- Carries a gear motor on the outside of a conveyor's wall and lets its chain be tightened by 3 mm each way, horizontally.
- Datum: motor shaft at mid-adjustment.
- Motor: 8.1 kg, flange 104 mm square, four M8 screws on a 120 mm circle. The 80 mm screws pass through a 72 mm gear head. A 40 mm boss stands 6 mm out of the flange.
- Wall: four M8 studs, 20 mm long, at 138 x 62 mm, each with a 9.5 mm weld flange at its root.
- Obstacles on the wall, looking from the conveyor toward the motor: a 12 mm washer and screw, 82 mm to the right and 12 mm below the shaft; and a gear case, its near side 88 mm to the left of the shaft, from 11 mm below it upward.
- Chain pull: 1.5 kN at peak torque.
- The motor's earth lead ends here.
- 600 a year.

This is a flat adapter, so it is laser-cut from S235 plate, then drilled and tapped. Thickness is 10 mm for two reasons: the motor's screws get 8 mm of thread without reaching the wall, and the 6 mm boss stays inside the plate when it slides.

Four slots, 10 mm wide and 16 long, take the studs. Round the 9.5 mm weld flanges they allow 6.5 mm of movement, enough for 3 mm each way. Peak chain pull is about 375 N a stud, held by the nuts' clamping.

The outline follows the holes. Ears 23 mm high reach out to 168 mm at the slots, and between them the plate narrows to 136 mm. The obstacle's washer sits in that gap and stays clear throughout the adjustment. On the other side the upper ear comes within about 1 mm of the gear case when the chain is slackest, so the ears can't be longer.

The middle hole is 45 mm, 2.5 mm clear round the boss. An M4 thread beside the flange takes the earth screw.

The model, in build123d:

```python
"""Motor plate. Slides on four studs to take up the motor's chain.

The shaft is the z axis and the wall's face is z = 0, with the motor toward +z; x points to the brief's right, and y down."""

import math
from build123d import *

DRIVE_HOLE = 45
MOTOR_FRAME = 104
MOTOR_CIRCLE = 120
MOTOR_PLATE_L, MOTOR_PLATE_T, MOTOR_PLATE_HOLES, MOTOR_TAKE_UP = 168, 10, (138, 62), 6
MOTOR_EAR_W, MOTOR_PLATE_WAIST = 23, 136  # between its ears it clears the washer and screw on the wall
MOTOR_SLOT = 10
PLATE_BOND = (61, 0, MOTOR_PLATE_T)
UP = (0, 0, 0)
DOWN = (180, 0, 0)
HANG = (Align.CENTER, Align.CENTER, Align.MAX)


def polar(r, angle, u=0, v=0):
    return u + r * math.cos(math.radians(angle)), v + r * math.sin(math.radians(angle))


def drill(way, places, d, depth):
    """Holes into a face that looks that way."""
    with Locations(*[Location(p, way) for p in places]):
        Cylinder(d / 2, depth, align=HANG, mode=Mode.SUBTRACT)


with BuildPart() as plate:
    with BuildSketch():
        RectangleRounded(MOTOR_FRAME, MOTOR_FRAME, 10)
        Rectangle(MOTOR_PLATE_WAIST, MOTOR_PLATE_HOLES[1])
        with GridLocations(0, MOTOR_PLATE_HOLES[1], 1, 2):
            RectangleRounded(MOTOR_PLATE_L, MOTOR_EAR_W, 6)
        with GridLocations(*MOTOR_PLATE_HOLES, 2, 2):
            SlotCenterToCenter(MOTOR_TAKE_UP, MOTOR_SLOT, mode=Mode.SUBTRACT)
    extrude(amount=MOTOR_PLATE_T)
    drill(DOWN, [(0, 0, 0)], DRIVE_HOLE, MOTOR_PLATE_T)
    drill(DOWN, [(*polar(MOTOR_CIRCLE / 2, 45 + 90 * k), 0) for k in range(4)], 8, MOTOR_PLATE_T)
    drill(UP, [PLATE_BOND], 4, MOTOR_PLATE_T)

result = plate.part
```
